The fin of this drone turns as a whole, ±25° about an upright peg. A servo in front of the peg moves it through a pin under the fin, and your arm links servo and pin.

From the servo's axis: the peg is 52 mm aft. The pin, 2.5 mm thick, is 13 mm forward when the fin is straight, and swings about the peg at 65 mm radius. The servo's spline is 4.8 mm with 21 teeth, just under 3 mm tall, with an M2 screw in its end. From the spline's foot to the fin's underside there are 8.8 mm.

The servo stalls at 0.3 N m and can turn 76° either way. The fin lifts out for transport, so the pin must come free upward. Play shows up as a wagging tail. 3,000 a year.

Pin and servo turn about different centres, so their distance changes: 13 mm with the fin straight, 28.3 mm at 25°. A slot lets the pin slide and also lets it lift out. Its end centres are at 11.5 and 29.5 mm, which leaves over 1 mm at each end.

The slot is 2.6 mm wide for the 2.5 mm pin, to keep play small. Plastic would wear loose there and on the fine teeth, so the arm is milled from aluminium, its spline broached, and anodised.

It is 3 mm thick, enough to cover the spline's height. With a washer and screw head on top it still passes below the fin.

Beside the slot 2.5 mm of metal remains on each side. At full throw the pin pushes back with 0.3 / 0.0283 = 11 N. The two strips share it, and each bends by itself between the slot's ends: 5.3 × 16.8 / 2 = 45 N mm on 3 × 2.5² / 6 = 3.1 mm³ makes 14 MPa, and with the pull along the strip about 17 MPa at the slot's inner end. Partway, where the pin presses on the middle of one strip, it is about 22 MPa, still little for aluminium. Round the spline the arm widens to 9.6 mm.

CAD program (build123d, mm):

```python
"""Rudder arm. Along +x from the servo's spline; the fin's pin runs in its slot."""

import math
from build123d import *

RUDDER_SLOT, RUDDER_ARM_L, RUDDER_ARM_T, FIN_PIN_D = (11.5, 29.5), 33, 3, 2.5
SERVO_SPLINE = 4.8
SERVO_TEETH = 21


def serration(d, teeth):
    """The outline of a servo's spline."""
    return [((d / 2 - 0.25 * (k % 2)) * math.cos(k * math.pi / teeth), (d / 2 - 0.25 * (k % 2)) * math.sin(k * math.pi / teeth)) for k in range(2 * teeth)]


near, far = RUDDER_SLOT
with BuildPart() as arm:
    with BuildSketch() as outline:
        Polygon((-5.5, -3), (-2, -4.8), (5, -4.8), (9, -3.8), (RUDDER_ARM_L - 2.5, -3.8), (RUDDER_ARM_L + 1, 0), (RUDDER_ARM_L - 2.5, 3.8), (9, 3.8), (5, 4.8), (-2, 4.8), (-5.5, 3), align=None)
        fillet(outline.vertices(), 2)
        with Locations(((near + far) / 2, 0)):
            SlotCenterToCenter(far - near, FIN_PIN_D + 0.1, mode=Mode.SUBTRACT)
        Polygon(*serration(SERVO_SPLINE, SERVO_TEETH), align=None, mode=Mode.SUBTRACT)
    extrude(amount=RUDDER_ARM_T)

result = arm.part
```
